This upright member carries the sliding front of a corner pull-out and turns with it. Heights are from the cabinet floor; other sizes are from the pivot axis.

- A 12 mm steel pivot rod runs up behind it and is welded to its rear.
- Two aluminium blocks bolt to its front, on a plane 31 mm in front of the axis. Their M5 screws stand 41 mm left and 3 mm right of the axis, at heights of 95, 145, 401 and 451 mm.
- The blocks must lie flat, and the screws go in from the front only.
- A welded plate closes the foot at 32 mm; the upper pivot bearing starts at 504 mm.
- The blocks bring a bending moment of 60 N m. A push on the open door twists the member with 115 N m, held at the foot.
- Annual quantity: 3,000.

Twist decides the section. A closed tube of 60 × 25 × 2 mm carries 115 N m at 115,000 / (2 × 58 × 23 × 2) = 22 MPa. An open channel of the same size would reach about 800 MPa. Bending adds only some 14 MPa across the wide side, at the screw holes.

The 25 mm depth fills the space between the rod's surface and the blocks' plane. The 60 mm width leaves 8 mm outside screws 44 mm apart. The tube is stock S355, sawn to 450 mm, welded to the rod and powder coated.

Nobody can reach inside to hold a nut, so the front wall has eight 7 mm holes for M5 blind rivet nuts. Each is countersunk to 9 mm, so that the nuts' heads sit flush and the blocks lie flat. The rear wall stays whole for the rod's weld.

The model, in CadQuery:

```python
"""Swing post.

The origin is the middle of the tube: 257 mm above the cabinet floor, 19 mm left of the pivot axis
and 18.5 mm in front of it. Z is up and the front faces -Y.
"""

import cadquery as cq

M5 = 5
RIVET_NUT, RIVET_HEAD = (M5, 7, 11), 9  # bore, outside, length; the countersunk head
SIDES = (-1, 1)
SWING_TUBE = (60, 25, 2, 3)
FRONT_Z = 273
SLIDE_Z = 153
BLOCK_SCREW_X = 22
BLOCK_SCREW_Z = 25
SWING_POST_Z = 32
SWING_POST_L = 450


def tube(section, length):
    w, h, wall, r = section
    bore = (
        cq.Workplane("XY")
        .box(w - 2 * wall, h - 2 * wall, length)
        .edges("|Z")
        .fillet(r - wall)
    )
    return cq.Workplane("XY").box(w, h, length).edges("|Z").fillet(r).cut(bore)


def swing_post_holes():
    middle = FRONT_Z - SWING_POST_Z - SWING_POST_L / 2
    return [(x, middle + side * SLIDE_Z + z) for side in SIDES for x, z in BLOCK_HOLES]


BLOCK_HOLES = [(x * BLOCK_SCREW_X, z * BLOCK_SCREW_Z) for z in SIDES for x in SIDES]

result = (
    tube(SWING_TUBE, SWING_POST_L)
    .copyWorkplane(cq.Workplane("XZ", origin=(0, -SWING_TUBE[1] / 2, 0)))
    .pushPoints(swing_post_holes())
    .cskHole(RIVET_NUT[1], RIVET_HEAD, 90, depth=SWING_TUBE[2] + 1)
)
```
